A moving coil turns a 4-20 mA signal into a force of about 0.04 N a mA, and this part closes the magnetic circuit round it. Everything lies on one axis, measured from the seat of the magnet: a neodymium ring, 25 mm outside, 10 mm inside and 5 mm thick, then a steel pole disc of 25.5 mm diameter and 6 mm thickness. The coil is 31.2 mm outside, surrounds the pole disc and moves 0.5 mm along the axis without touching. One M4 screw comes through from the back and pulls magnet and disc down. The gap should reach about 0.37 T. It works in dry air up to 70 C; 3,000 a year.

The flux has to go from the magnet's back round the coil to the pole disc, so the yoke is a steel cup. I turn it in one chucking from free-cutting 11SMnPb30, which is soft enough magnetically, and zinc plate it.

The cup's bore is 32 mm, which leaves the coil 0.4 mm all round. Outside it is 38 mm. The gap carries 0.37 T over pi x 28.75 x 6 = 542 mm2. The 3 mm wall has 330 mm2, so it runs at 0.61 T, and the 4 mm floor at about 0.64 T under the magnet's edge. Leakage flux may nearly double both, which is still below saturation, so a thicker cup would add little but weight.

The last 0.5 mm of depth narrows to 25.2 mm. This shallow recess centres the magnet, which would otherwise pull itself to one side. The cup is 15 mm long, level with the pole disc's face, and a 4.2 mm hole passes the screw.

The part in FreeCAD (millimetres):

```python
"""Yoke. z = 0 is the back of the cup, which opens upward; the magnet's seat is at z = 4."""

import FreeCAD as App
import Part
from FreeCAD import Vector

MAGNET_D = 25
MAGNET_T = 5
POLE_T = 6
YOKE_D = 38
YOKE_BORE = 32
YOKE_FLOOR = 4
YOKE_L = YOKE_FLOOR + MAGNET_T + POLE_T

YOKE_DEPTH = YOKE_L - YOKE_FLOOR - 0.5  # the last half millimetre centres the magnet

yoke = Part.makeCylinder(YOKE_D / 2, YOKE_L)
bore = Part.makeCylinder(YOKE_BORE / 2, YOKE_DEPTH, Vector(0, 0, YOKE_L - YOKE_DEPTH))
seat = Part.makeCylinder((MAGNET_D + 0.2) / 2, YOKE_L - YOKE_FLOOR, Vector(0, 0, YOKE_FLOOR))
hole = Part.makeCylinder(4.2 / 2, YOKE_L)
yoke = yoke.cut(bore).cut(seat).cut(hole).removeSplitter()

result = yoke
Part.show(result)
```
